- White cap along the top of a robot's crossbar, under its screen head. It hides the joint between the two.
- Datum: top face of the steel core inside the crossbar, at its middle; +y is forward.
- Crossbar: 50 mm deep. Its roof is flat at z 10 out to x ±130, then slopes down to z -49 at x ±219; the corners are rounded 18 mm. Toward the front and rear faces the roof falls 1 degree, and its long edges there are rounded 4 mm.
- Through an opening in that roof (y -8 to 20.9; x ±82 behind y 0, x ±93 ahead of it) the core can be reached. It has M4 threads at (±74, 0) and is 5 mm thick.
- A steel mast, 120 x 4 mm, rises through the cap with its rear face at y 8. Two 5 mm cables pass just in front of it.
- The head's underside lies at z 28. It is 178 mm wide and covers y -25 to 26. Ahead of y 26 the head's front hangs down to z -38.
- Load: a hand resting on it.
- Wetted by disinfectant mist. 300 a year.

The cap has to fill 18 mm between roof and head without becoming a solid lump. It is a hollow ABS moulding with 2.5 mm walls, whose lower edge follows the line of the crossbar's roof, with 0.1 mm to spare at the middle of its ends. Along the front and rear the roof's rounded edge falls away under the wall. A groove stays there, at least 0.5 mm high; at the outer face it is 2 mm beside the head and 4 mm toward the ends. It is about 425 mm long, and its faces lie within a millimetre of the crossbar's.

Two deep wells reach down through the roof's opening to the steel core. The M4 screws clamp a 2.5 mm floor against metal there, and the thin roof carries none of their force. A hand on an end of the cap closes the 0.1 mm there, and the crossbar's roof then takes a share of the load. At x ±74 both wells lie under the head, so no screw shows; the cap must go on before the head.

A slot of 123 x 14.4 mm lets the mast and the cables through.

The outer walls taper 1 degree for the mould, and the parting follows the seat.

The part in CadQuery (millimetres):

```python
"""Crown. The white cap on the crossbar. Heights are above the floor: the core's top face, z 0 in the brief, is at 990 here."""

from math import radians, tan
import cadquery as cq


def pair(*spots):
    """Each spot, and its twin on the left."""
    return [(side * x, y) for x, y in spots for side in (1, -1)]


CLEAR = {3: 3.4, 4: 4.5, 5: 5.5, 6: 6.6}
SHELL = 2.5
SHELL_R = SHELL / 2
POST_OUT = 230
POST_Z1 = 800
POST_DEPTH = 50
YOKE_TOP = 1000
YOKE_OUTER = [(POST_OUT, POST_Z1 - 25), (POST_OUT, 810), (219, 838), (219, 941), (130, YOKE_TOP)]
YOKE_R = 18
CORE_TOP = 990
CROWN_LINE, CROWN_L, CROWN_SCREWS = [(118, 1018), (233, 942)], 426, pair((74, 0))
MAST_W = 120
MAST_Y = 8
HEAD_Z0 = 1018


def rounded(w, l, r):
    return cq.Sketch().rect(w, l).vertices().fillet(r)


def both_sides(points):
    return list(points) + [(-x, z) for x, z in reversed(points)]


def well(spots, top, floor, d, wall=0.0):
    """Sunk seats for screw heads, d across at the floor; with a wall, the bosses that hold them."""
    depth = abs(top - floor) + wall
    r = d / 2 + 0.8 * wall
    cone = cq.Solid.makeCone(r, r + depth * tan(radians(0.7)), depth)
    return (
        cq.Workplane("XY", origin=(0, 0, floor - wall))
        .pushPoints(spots)
        .eachpoint(lambda loc: cone.moved(loc), useLocalCoordinates=True)
    )


def roof(line, lift, r):
    """All that lies under a flat top with a slope at each end, across the crossbar."""
    (x0, z0), (x1, z1) = line
    points = both_sides([(x1 + 200, 700), (x1 + 200, z1 + 200 * (z1 - z0) / (x1 - x0)), (x0, z0)])
    outline = cq.Workplane("XZ").polyline(points).close()
    if lift:
        outline = outline.offset2D(lift, "intersection")
    return outline.extrude(100, both=True).edges("|Y").edges(">Z").fillet(r + lift)


def crown_seat():
    return roof(YOKE_OUTER[:2:-1], 0.1, YOKE_R)


def crown_body(wall=0):
    return (
        cq.Workplane("XY", origin=(0, 0, 930))
        .placeSketch(rounded(CROWN_L - 2 * wall, POST_DEPTH + 1 - 2 * wall, 10 - wall))
        .extrude(HEAD_Z0 + 5 - 930, taper=1)
        .intersect(roof(CROWN_LINE, -wall, 25))
        .edges()
        .filter(
            lambda e: e.BoundingBox().zmin > 940
            and abs(e.Center().y) + max(abs(e.Center().x) - 190, 0) > 15
        )
        .fillet(4 - wall)
    )


crown = (
    crown_body()
    .cut(crown_body(SHELL))
    .cut(crown_seat())
    .union(well(CROWN_SCREWS, HEAD_Z0 - 1, CORE_TOP + SHELL, 8.2, SHELL))
)

# the bosses' roots, under the flat top
crown = (
    crown.edges("%CIRCLE")
    .filter(lambda e: abs(e.Center().z - (HEAD_Z0 - SHELL)) < 0.01)
    .fillet(SHELL_R)
)

crown = crown.cut(well(CROWN_SCREWS, HEAD_Z0 + 1, CORE_TOP + SHELL, 8.2))
crown = crown.cut(
    cq.Workplane("XY", origin=(0, 0, CORE_TOP))
    .pushPoints(CROWN_SCREWS)
    .circle(CLEAR[4] / 2)
    .extrude(5, both=True)
)
crown = crown.cut(
    cq.Workplane("XY", origin=(0, MAST_Y + 5.7, HEAD_Z0))
    .placeSketch(rounded(MAST_W + 3, 14.4, 2))
    .extrude(-4)
)

result = crown
```
